- This pinion sits on a servo motor and turns the large gear that swings a robot's turret, at 3:1.
- Datum: the shoulder of the motor shaft. The shaft is 35 mm across and 66 mm long, with a 10 mm key from 6 to 46 mm and an M12 thread in its end.
- Mating gear: module 2.5, 20°, 114 teeth, from 87 to 118 mm. Centres 190 mm apart; 0.08 mm of backlash, half of it from each gear.
- The motor goes in with its pinion on, through a rough hole of 106 mm.
- Torque 55 N m rated, 135 N m peak, both ways; 3,000 rpm.
- Runs in grease, in a closed room.
- One per robot, 150 robots a year.

A 3:1 ratio with 114 teeth gives 38 teeth, a 95 mm pitch circle and a 100 mm tip, which passes the 106 mm hole with 3 mm all round. The pitch line runs at 14.9 m/s, so the teeth are hobbed in 16MnCr5, case-hardened and then ground.

The teeth stand from 85 to 120 mm and overlap the gear by 2 mm at each end. Behind them the hub drops to 54 mm, below the root, so the hob runs out freely and 6.2 mm of wall remains over the keyway.

The ground bore is 70 mm deep, 4 mm more than the shaft, so an M12 screw through the web pulls the pinion onto the shoulder. Its head sinks into the end. That web makes the keyway blind; a 12 mm cross hole at 52 mm lets the broach run out. At peak the key bears 7.7 kN on 3 x 30 mm, or 86 MPa.

The part in build123d (millimetres):

```python
"""Swing pinion."""

import math
from dataclasses import dataclass
from build123d import *

UP = (0, 0, 1)
RIGHT = (0, 1, 0)
REAR = (1, 0, 0)
ON = (Align.CENTER, Align.CENTER, Align.MIN)
CUT = Mode.SUBTRACT
EDGE = 0.5
PITCH = {3: 0.5, 4: 0.7, 5: 0.8, 6: 1, 8: 1.25, 10: 1.5, 12: 1.75, 16: 2, 20: 2.5, 24: 3}
KEYS = {6: (6, 3.5, 2.8), 8: (7, 4, 3.3), 10: (8, 5, 3.3), 12: (8, 5, 3.3)}  # DIN 6885 width: height, depth in shaft, in hub
BACKLASH = 0.04
TAPER = math.tan(math.radians(20))  # of the lead-ins for lip seals and splines
CORD, GLAND_DEPTH, GLAND_WIDTH = 3, 2.3, 4  # O-rings are squeezed 23%, and fill 77% of their grooves


def plane(origin, way):
    """The plane through origin that faces way."""
    return Plane(origin, RIGHT if abs(way[0]) > 0.9 else REAR, way)


def place(frame, origin, way, turn=0):
    """Where a round piece stands: at origin of a link's frame, its z along way, turned about it."""
    return frame * plane(origin, way).location * Rot(0, 0, turn)


def polar(radius, angle):
    return radius * math.cos(math.radians(angle)), radius * math.sin(math.radians(angle))


@dataclass(frozen=True)
class Holes:
    """Drilled, reamed or tapped holes. sink: diameter and depth of a counterbore; cone: diameter of a countersink; fine: pitch, if not coarse;
    jig: made in a jig, with a twist drill and a reamer that goes to the bottom."""
    at: list
    way: tuple
    d: float
    depth: float
    name: str
    kind: str = "drill"
    through: bool = True
    sink: tuple = None
    cone: float = None
    over: float = 0
    fine: float = None
    jig: bool = False

    @property
    def pitch(self):
        return self.fine or PITCH.get(self.d, 0)

    @property
    def drill(self):
        return {"tap": self.d - self.pitch, "ream": self.d - 0.3, "drill": self.d}[self.kind]

    @property
    def drilled(self):
        """How deep the drill's full diameter goes."""
        return self.depth + (0 if self.through else {"tap": 2 * self.pitch, "ream": 0 if self.jig else 0.6, "drill": 0}[self.kind])

    def section(self):
        r, core = self.d / 2, self.drill / 2
        floor = [(0, -self.depth), (r, -self.depth)]
        if not self.through:
            rim = [(core, -self.drilled), (core, -self.depth), (r, -self.depth)]
            floor = [(0, -self.drilled - core * math.tan(math.radians(31 if self.jig else 20))), *dict.fromkeys(rim)]
        mouth = [(r, self.over)]
        if self.sink:
            mouth = [(r, -self.sink[1]), (self.sink[0] / 2, -self.sink[1]), (self.sink[0] / 2, self.over)]
        if self.cone:
            mouth = [(r, r - self.cone / 2), (self.cone / 2, 0)]
        return [*floor, *mouth, (0, self.over)]


@dataclass(frozen=True)
class Gland:
    """The groove of an O-ring of that bore, at z on a piece's axis: in a face that looks along way, or round a pilot that points along it."""
    z: float
    way: tuple
    bore: float
    radial: bool = False

    @property
    def at(self):
        return 0, 0, self.z

    def section(self):
        middle = (self.bore + CORD) / 2
        inner, outer = (self.bore / 2 + 0.2, middle + CORD) if self.radial else (middle - GLAND_WIDTH / 2, middle + GLAND_WIDTH / 2)
        low, high = (-GLAND_WIDTH / 2, GLAND_WIDTH / 2) if self.radial else (-GLAND_DEPTH, 0)
        return [(inner, low), (outer, low), (outer, high), (inner, high)]

    def ring_place(self, axis):
        return place(axis, self.at, self.way) * Pos(0, 0, 0 if self.radial else -GLAND_DEPTH / 2)


def spun(section):
    """The solid of an (r, z) section."""
    with BuildPart() as part:
        with BuildSketch(Plane.XZ):
            with BuildLine():
                Polyline(*section, close=True)
            make_face()
        revolve(axis=Axis.Z)
    return part.part


def machine(features):
    """Cuts faces, seats and holes into the part being built."""
    for feature in features:
        tool = spun(feature.section())
        with Locations(*[plane(at, feature.way) for at in (feature.at if isinstance(feature, Holes) else [feature.at])]):
            add(tool, mode=CUT)


def boss(at, way, d, height, mode=Mode.ADD, top=None):
    """A round boss or core that starts at `at` and runs along way; top is its far diameter."""
    with Locations(plane(at, way)):
        if top:
            Cone(d / 2, top / 2, height, align=ON, mode=mode)
        else:
            Cylinder(d / 2, height, align=ON, mode=mode)


def block(xs, ys, zs, radius=0, mode=Mode.ADD):
    """A block between three pairs of limits, its edges rounded."""
    solid = Solid.make_box(xs[1] - xs[0], ys[1] - ys[0], zs[1] - zs[0], Plane((xs[0], ys[0], zs[0])))
    add(solid.fillet(radius, solid.edges()) if radius else solid, mode=mode)


@dataclass(frozen=True)
class Round:
    """A turned piece along z from `start`. outside, inside: (diameter, z where it ends); grooves, and reliefs in its bore: (diameter, z, width);
    tapers, and mouths of its bore: (z of an edge, length of its lead-in)."""
    start: float
    outside: list
    inside: list = None
    grooves: tuple = ()
    reliefs: tuple = ()
    tapers: tuple = ()
    mouths: tuple = ()

    @property
    def end(self):
        return self.outside[-1][1]

    def side(self, steps, way):
        """The (r, z) corners of the outside (way 1) or the bore (way -1), each free edge chamfered."""
        corners, z = [], self.start
        edges = {at: (TAPER * length, length) for at, length in (self.tapers if way > 0 else self.mouths)}
        for k, (d, to) in enumerate(steps):
            r, first, last = d / 2, edges.get(z, (EDGE, EDGE)), edges.get(to, (EDGE, EDGE))
            rise = [way * (d - steps[j][0]) / 2 if 0 <= j < len(steps) else 2 * EDGE for j in (k - 1, k + 1)]
            corners += [(r - way * first[0], z), (r, z + first[1])] if r > 7 and rise[0] > 1.5 * EDGE else [(r, z)]
            corners += [(r, to - last[1]), (r - way * last[0], to)] if r > 7 and rise[1] > 1.5 * EDGE else [(r, to)]
            z = to
        return corners

    def section(self):
        return self.side(self.outside, 1) + self.side(self.inside or [(0, self.end)], -1)[::-1]


def turned(piece):
    """Revolves a Round into the part being built, and cuts its grooves and reliefs."""
    add(spun(piece.section()))
    for d, z, width in piece.grooves:
        add(spun([(d / 2, z), (d, z), (d, z + width), (d / 2, z + width)]), mode=CUT)
    for d, z, width in piece.reliefs:
        boss((0, 0, z), UP, d, width, CUT)


@dataclass(frozen=True)
class Keyway:
    """A keyway broached on the +x side of a bore of diameter d; twin: and a second one opposite."""
    d: float
    width: int
    start: float
    end: float
    twin: bool = False

    @property
    def reach(self):
        return self.d / 2 + KEYS[self.width][2]


def broached(keyway):
    block((-keyway.reach * keyway.twin, keyway.reach), (-keyway.width / 2, keyway.width / 2), (keyway.start, keyway.end), mode=CUT)


@dataclass(frozen=True)
class Teeth:
    """Involute teeth of 20 degrees from z = start to end, one of them centred on +x."""
    module: float
    count: int
    start: float = 0
    end: float = 0

    @property
    def radius(self):
        return self.module * self.count / 2

    @property
    def tip(self):
        return self.module * (self.count + 2)

    def half(self, r, count):
        """Half a tooth's angle at that radius, without backlash."""
        pressure, involute = math.radians(20), lambda a: math.tan(a) - a
        base = self.module * count / 2 * math.cos(pressure)
        return math.degrees(math.pi / 2 / count + involute(pressure) - involute(math.acos(min(base / r, 1))))

    def flank(self, count=None):
        """(radius, half the tooth's angle) from the root to past the tip."""
        count = count or self.count
        pitch = self.module * count / 2
        return [(r, self.half(r, count) - math.degrees(BACKLASH / 2 / pitch)) for r in (pitch + self.module * 2.5 * (k / 6 - 0.5) for k in range(7))]


def hobbed(teeth):
    """Cuts the tooth gaps into the part being built."""
    step, flank = 360 / teeth.count, teeth.flank()
    with BuildSketch() as gap:
        with BuildLine():
            near = Spline(*[polar(r, half) for r, half in flank])
            far = Spline(*[polar(r, step - half) for r, half in flank])
            Line(near @ 0, far @ 0)
            Line(near @ 1, far @ 1)
        make_face()
    cutter = Solid.extrude(Pos(0, 0, teeth.start) * gap.face(), (0, 0, teeth.end - teeth.start))
    add([Rot(0, 0, k * step) * cutter for k in range(teeth.count)], mode=CUT)


@dataclass(frozen=True)
class Servo:
    """Flange face on z = 0, shaft toward +z. Its two angled plugs stand `rise` off its +x side, `back` from its end."""
    side: float
    length: float
    flange: float
    pilot: float
    pcd: float
    screw: int
    shaft: float
    shoulder: float
    tip: float
    key: int
    end_screw: int
    rise: float
    back: float
    gland: Gland


BIG = Servo(180, 430, 20, 114.3, 200, 12, 35, 13, 79, 10, 12, 28, 42, Gland(0, UP, 118))
SWING_PINION_TEETH = Teeth(2.5, 38, 85, 120)
PINION_LENGTH, PINION_BORE = 120, 70
PINION_INSIDE = [(BIG.shaft, PINION_BORE), (13.5, PINION_LENGTH - 13), (20, PINION_LENGTH)]
SWING_PINION = Round(0, [(54, SWING_PINION_TEETH.start), (SWING_PINION_TEETH.tip, PINION_LENGTH)], PINION_INSIDE)
PINION_KEYWAY, RUN_OUT_D = Keyway(BIG.shaft, BIG.key, 0, 52), 12


def run_out(pinion):
    """The cross hole at the end of a pinion's blind keyway, in which the broach runs out and drops its chips"""
    hub = pinion.outside[0][0] / 2
    return [Holes([(hub, 0, PINION_KEYWAY.end)], REAR, RUN_OUT_D, hub - PINION_KEYWAY.d / 2 + 2, "Run-out of the keyway", jig=True)]


blank = SWING_PINION
teeth = SWING_PINION_TEETH
keyway = PINION_KEYWAY
cuts = run_out(SWING_PINION)

with BuildPart() as part:
    turned(blank)
    hobbed(teeth)
    if keyway:
        broached(keyway)
    machine(cuts)

result = part.part
```
